We need the guard that surrounds all four propellers of a small camera quadcopter and joins them into one frame. It hangs on seven posts, 5.4 mm across, with M3 threads. Their ends lie in one plane, our datum, with the rotors' centre as origin and y rearward.
- Posts (mm): (±15.25, -92.5), (±45, 0), (0, ±35.5), (0, 86).
- Propellers: 90 mm, at (±53.7, ±53.7), turning between 0.5 and 7 mm below the datum, air flowing down.
- A bottom plate bears 14 mm below the datum at the two posts on (0, ±35.5).
- An antenna holder slides from behind onto a round boss at the tail post, 6.6 mm across and 9.5 mm high.
- A 33 mm square video unit, turned 45°, sits in the middle at y 4.

A wall touch gives about 150 N from any side. Keep within 250 mm each way. 2,000 a year.

Polycarbonate takes the knocks, and 2,000 a year pays for an injection mould. One piece does it: four rings joined by ribs and decks between them and by curved webs on the outside, so a hit on one ring reaches all the posts.

The throats are 92.6 mm, 1.3 mm clear of the propeller all round. Above them a bell mouth of about 6.5 mm radius guides the inflow and stiffens the lip. Lips of 105.4 mm still leave 2.1 mm between neighbours and make the duct 213 mm wide.

Walls are about 1.5 mm, and ribs 1.2 mm at the deck. The mould parts at the deck, with 1° of draft on the walls. The bosses are bored 4.05 mm at the top and slightly wider below for brass sleeves, which carry the screws' clamping load so that the plastic doesn't creep. Where a lip overlaps a post, it is cut back to clear it. The two middle bosses run down 14 mm to the bottom plate. The wall touch is to be tested.

CAD program (build123d, mm):

```python
"""Duct. Z points up; the datum, the plane of the posts' ends, lies at z = 20 (DECK_Z)."""

from math import degrees, radians, sqrt, tan
from build123d import *

WHEELBASE = 152
MOTOR_XY = WHEELBASE / 2 / sqrt(2)
MOTORS = {"front left": (1, -1), "front right": (-1, -1), "rear right": (-1, 1), "rear left": (1, 1)}
NOSE_X, NOSE_Y = 15.25, -92.5
SIDE_X, CENTRE_Y, TAIL_Y = 45, 35.5, 86
NOSE_POSTS = [(NOSE_X, NOSE_Y), (-NOSE_X, NOSE_Y)]
SIDE_POSTS = [(SIDE_X, 0), (-SIDE_X, 0)]
BAY_POSTS = [(0, -CENTRE_Y), (0, CENTRE_Y)]
POSTS = NOSE_POSTS + SIDE_POSTS + BAY_POSTS + [(0, TAIL_Y)]
EDGE = 0.2
FOOT_T = 4
BOTTOM_T = 2
BAY_Z = FOOT_T + BOTTOM_T
DUCT_Z, DECK_Z, LIP_Z = 10.5, 20, 21.7
BORE_R, LIP_R, WALL, DRAFT = 46.3, 52.7, 1.5, 1
THROAT_Z, LIP_EDGE_Z = 15.2, 19.8
WAIST_X, WAIST_R, WAIST_HALF = 84, 60, 24  # curved webs at both sides and at the tail
BOW_Y, BOW_R, BOW_HALF = -93.7, 210, 36  # web across the nose
BROW_Y, BROW_HALF = -90.3, 25  # flange on the nose web
RIB_AT, RIB_T = (SIDE_X, 59), 1.2  # ribs across each gap between two rings
BOSS_D, SEAT_D = 6.6, 5.8
LIMITER_D, LIMITER_PLAY = 4, 0.05  # brass sleeves keep the screws' load off the plastic
SOFT_DRAFT = 2
SEAT_DRAFT = 0.6
FOOT = (Align.CENTER, Align.CENTER, Align.MIN)
SLOPE, SOFT_SLOPE, SEAT_SLOPE = (tan(radians(a)) for a in (DRAFT, SOFT_DRAFT, SEAT_DRAFT))
MOTOR_CENTRES = [(sx * MOTOR_XY, sy * MOTOR_XY) for sx, sy in MOTORS.values()]


def duct_ring():
    """One ring: a short throat under a bell mouth."""
    lean = (THROAT_Z - DUCT_Z) * SLOPE
    inner, outer = BORE_R + lean, BORE_R + WALL + lean
    with BuildPart(mode=Mode.PRIVATE) as ring:
        with BuildSketch(Plane.XZ):
            with BuildLine():
                Polyline((inner, THROAT_Z), (BORE_R, DUCT_Z), (BORE_R + WALL, DUCT_Z), (outer, THROAT_Z))
                TangentArc((outer, THROAT_Z), (LIP_R, LIP_EDGE_Z), tangent=(SLOPE, 1))
                Polyline((LIP_R, LIP_EDGE_Z), (LIP_R, LIP_Z - 0.7))
                TangentArc((LIP_R, LIP_Z - 0.7), (LIP_R - 0.7, LIP_Z), tangent=(0, 1))
                TangentArc((inner, THROAT_Z), (LIP_R - 0.7, LIP_Z), tangent=(SLOPE, 1))
            make_face()
        revolve()
    return ring.part


def duct_throat():
    """What a ring encloses under the deck, out to the middle of its wall."""
    middle = BORE_R + WALL / 2
    with BuildPart(mode=Mode.PRIVATE) as throat:
        with BuildSketch(Plane.XZ):
            Polygon((0, DUCT_Z), (middle, DUCT_Z), (middle + 0.2, THROAT_Z + 1), (middle + 2.2, DECK_Z), (0, DECK_Z), align=None)
        revolve()
    return throat.part


def duct_web(apex, radius, half):
    """A drafted wall that crosses the X axis at apex and curves outward to both sides."""
    lean, turn = (DECK_Z - DUCT_Z) * SLOPE / 2, degrees(half / radius)
    with BuildPart(mode=Mode.PRIVATE) as web:
        with BuildSketch(Plane.XZ.rotated((0, 0, 180 - turn))):
            Polygon((radius - WALL / 2 + lean, DUCT_Z), (radius + WALL / 2 - lean, DUCT_Z), (radius + WALL / 2 + lean, DECK_Z), (radius - WALL / 2 - lean, DECK_Z), align=None)
        revolve(revolution_arc=2 * turn)
    return web.part.moved(Location((apex + radius, 0, 0)))


gap, bore = 2 * (MOTOR_XY - BORE_R) + 2 * SEAT_D, (LIMITER_D + LIMITER_PLAY) / 2
with BuildPart() as duct:
    with PolarLocations(0, 3, 0, 270):
        add(duct_web(WAIST_X, WAIST_R, WAIST_HALF))
    add(duct_web(-BOW_Y, BOW_R, BOW_HALF), rotation=(0, 0, -90))
    with BuildSketch(Plane.XY.offset(DECK_Z)):  # ribs between the rings
        with Locations(*[(side * x, 0) for x in RIB_AT for side in (1, -1)]):
            Rectangle(RIB_T, gap)
        with Locations(*[(0, side * y) for y in (CENTRE_Y, RIB_AT[1]) for side in (1, -1)]):
            Rectangle(gap, RIB_T)
    extrude(amount=DUCT_Z - DECK_Z, taper=DRAFT)
    with BuildSketch(Plane.XY.offset(DECK_Z)):  # decks over the ribs, and the nose flange
        with Locations(*[(side * sum(RIB_AT) / 2, 0) for side in (1, -1)]):
            Rectangle(RIB_AT[1] - RIB_AT[0], gap)
        with Locations(*[(0, side * (CENTRE_Y + RIB_AT[1]) / 2) for side in (1, -1)]):
            Rectangle(gap, RIB_AT[1] - CENTRE_Y)
        with Locations((0, BROW_Y)):
            Rectangle(2 * BROW_HALF, gap, align=(Align.CENTER, Align.MAX))
        with Locations((0, BOW_Y - BOW_R)):
            Circle(BOW_R - WALL, mode=Mode.SUBTRACT)
    extrude(amount=-WALL)
    for posts, foot in ((BAY_POSTS, BAY_Z), (NOSE_POSTS + SIDE_POSTS + POSTS[-1:], DUCT_Z)):
        with Locations(*[(x, y, foot) for x, y in posts]):
            Cone(BOSS_D / 2 - (DECK_Z - foot) * SLOPE * 0.6, BOSS_D / 2, DECK_Z - foot, align=FOOT)
    with Locations(*MOTOR_CENTRES):
        add(duct_throat(), mode=Mode.SUBTRACT)
        add(duct_ring())
    with Locations(*[(x, y, DECK_Z) for x, y in POSTS]):
        Cone(SEAT_D / 2, SEAT_D / 2 + EDGE, 2 * WALL, align=FOOT, mode=Mode.SUBTRACT)  # seats for the standoffs
    with Locations(*[(x, y, BAY_Z) for x, y in POSTS]):
        Cone(bore + (DECK_Z - BAY_Z) * SLOPE * 0.6, bore, DECK_Z - BAY_Z, align=FOOT, mode=Mode.SUBTRACT)

result = duct.part
```
